A small brake in a bed actuator needs a fixed point on the motor's mounting plate. Take x and y from the motor's axis and depth from the plate's face. An M4 screw hole is at (-18, 0), and a ledge 3 mm high has its upper edge at y = -26.1, from x = -16 to -6. The brake spring's leg, 1.4 mm high and 3 wide, is centred on (-7.5, -20) at 0.5 to 4.3 mm depth; it pulls toward the ledge with up to 130 N. A copper hook of 3.1 mm bore spans x = -12 to -6, its axis along x at y = -8.15 and 2.5 mm depth. A gear turns beyond x = -5, rotating parts start 5.8 mm from the plate, and above y = 0 a hood of 13.2 mm radius surrounds the axis. Yearly need: 100,000.

One zinc die casting can hold the leg, carry the hook and reach the screw. It is 5 mm thick, which stays 0.8 mm clear of the rotating parts. The die parts at mid-thickness, through the middle of the 3 mm pin for the hook, so the pin needs no slide; the outer sides draft 2° each way. Straight walls in the notch for the leg would drag on the die, so they draft 1° each way, which opens it from 1.5 mm at mid-thickness to 1.59 mm at the faces.

The leg drops into a 1.5 mm notch directly above the ledge. Its 130 N therefore goes straight down through the foot, and the single M4 screw only holds the part to the plate. The ledge also stops that pull turning it about the screw. The notch's wall slopes away from mid-thickness, so the leg lies on only the outer 1.8 of its 3.8 mm: the pressure there averages 130 / (3 x 1.8) = 24 MPa. The body is cut back round the pin to leave it free over about 7 mm, enough for the 6 mm hook. Its foot ends at x = -5.7 and the pin at -5.4, clear of the gear, and its upper end passes outside the hood.

The part in CadQuery (millimetres):

```python
"""Brake anchor. x and y run from the motor's axis; z = 0 is at mid-thickness, 2.5 mm from the plate's face."""

import cadquery as cq

CENTRES = 23
DRUM_D = 30
MOTOR_HOLES = [(18, 0), (0, 18), (-18, 0)]
BRAKE_WIRE, BRAKE_WIRE_W = 1.4, 3  # flat wire
BRAKE_KNEE = 3
BRAKE_Z = 7.5
DRUM_SEAT = BRAKE_WIRE_W / 2 + 0.2
BAND_R = DRUM_D / 2 + BRAKE_WIRE
BAND_Z = 6
HOOK_W = 6
HOOK_R = 1.55
ANCHOR_T, ANCHOR_PIN_D, ANCHOR_FOOT = 5, 3, -26
ANCHOR = [(-22.5, 4.5), (-22.5, -4), (-18.5, -8), (-18.5, ANCHOR_FOOT), (-5.7, ANCHOR_FOOT), (-5.7, -14), (-12.5, -14), (-12.5, -4), (-13.6, -1), (-13.6, 4.5)]


def outline(points, radius):
    """A closed polygon with rounded corners."""
    return cq.Sketch().polygon([*points, points[0]]).vertices().fillet(radius)


half, leg_y, slot, floor = ANCHOR_T / 2, BRAKE_KNEE - CENTRES, BRAKE_WIRE / 2 + 0.05, -BRAKE_Z - DRUM_SEAT - 0.2
notch = [(0, leg_y - slot), (0, leg_y + slot), (floor, leg_y + slot), (floor, leg_y - slot)]  # for the spring's leg

anchor = cq.Workplane("XY").placeSketch(outline(ANCHOR, 1.2)).extrude(half, taper=2)
anchor = anchor.cut(cq.Workplane(obj=cq.Solid.makeCone(2.2, 2.3, half, pnt=cq.Vector(*MOTOR_HOLES[-1], 0))))
anchor = anchor.cut(cq.Workplane("XY").placeSketch(outline(notch, 0.3)).extrude(half, taper=-1))  # it widens from the parting, to release the die
anchor = anchor.mirror("XY", union=True)

pin = (  # pin for the copper hook
    cq.Workplane("YZ", origin=(0.6 - BAND_Z, 0, 0))
    .center(BAND_R - HOOK_R - CENTRES, 0)
    .circle(ANCHOR_PIN_D / 2)
    .extrude(-HOOK_W - 2)
)

result = anchor.union(pin)
```
